A drone's tail boom plugs into a round socket, and two plate ribs of the wing reach into that socket to carry it. What is wanted is the filler between them, used at two stations 94 mm apart in each socket, 160 pieces a year. About the socket's axis, the bore is 94 mm; the ribs are 8 mm thick, 56 mm high and centred 30 mm to each side. Two 5 mm cables pass near the middle, up to 12 mm below the axis. In a hard landing the boom pulls down with 1.1 kN, 1,352 mm behind the rear station. Cross pins help, but don't count on them.

Without the pins, the rear station carries 1.1 × (1,352 + 94)/94 = 17 kN. The path is short: from the edge of each rib, through a little metal, into the socket's wall. So a flat disc is enough, loaded almost purely in compression.

I cut it from 8 mm 6061-T6. The two ribs bear on 2 × 8 × 8 = 128 mm², which is 132 MPa, about half of yield. The disc is 93.7 mm across and its slots are 8.3 × 56.3 mm, so there is 0.15 mm for glue on every face. An upright slot, 18 wide and 46 high, lets the cables through between the ribs.

The laser makes rim and slots in one cut, which keeps the ribs true to the socket's axis. The disc is the same either way round, so it can't be fitted wrongly.

The model, in FreeCAD:

```python
"""Socket ring."""

import math
import FreeCAD as App
import Part
from FreeCAD import Vector

BOND = 0.15
SIDES = (-1, 1)  # left, right
BOOM_RIB_T = 8
BOOM_RIB_Y = 30
SOCKET = (100, 3)
RING_T = 8
BOOM_TONGUE = 56
Z = Vector(0, 0, 1)


def polar(radius, degrees):
    return radius * math.cos(math.radians(degrees)), radius * math.sin(math.radians(degrees))


def hull(*circles):
    """The face that a band round circles (x, y, radius) encloses; they are listed anticlockwise."""
    def touch(a, b):
        run = Vector(b[0] - a[0], b[1] - a[1], 0)
        way = math.degrees(math.atan2(run.y, run.x) - math.acos((a[2] - b[2]) / run.Length))
        return way, *(Vector(c[0], c[1], 0) + Vector(*polar(c[2], way), 0) for c in (a, b))
    runs = [touch(a, b) for a, b in zip(circles, circles[1:] + circles[:1])]
    edges = []
    for c, (w0, _, p), (w1, q, r) in zip(circles, runs[-1:] + runs, runs):
        middle = Vector(c[0], c[1], 0) + Vector(*polar(c[2], w0 + (w1 - w0) % 360 / 2), 0)
        edges += [Part.Arc(p, middle, q).toShape(), Part.LineSegment(q, r).toShape()]
    return Part.Face(Part.Wire(edges))


def slot(x0, x1, height):
    """For a member that is glued in."""
    return Part.makePlane(x1 - x0 + 2 * BOND, height + 2 * BOND, Vector(x0 - BOND, -height / 2 - BOND, 0))


def rib(outline, thickness, cuts):
    body = outline.extrude(Z * thickness)
    for cut in cuts:
        body = body.cut(cut.extrude(Z * thickness))
    return body


slots = [slot(s * BOOM_RIB_Y - BOOM_RIB_T / 2, s * BOOM_RIB_Y + BOOM_RIB_T / 2, BOOM_TONGUE) for s in SIDES]

disc = Part.Face(Part.Wire(Part.makeCircle(SOCKET[0] / 2 - SOCKET[1] - BOND)))
result = rib(disc, RING_T, [*slots, hull((0, -14, 9), (0, 14, 9))])
Part.show(result)
```
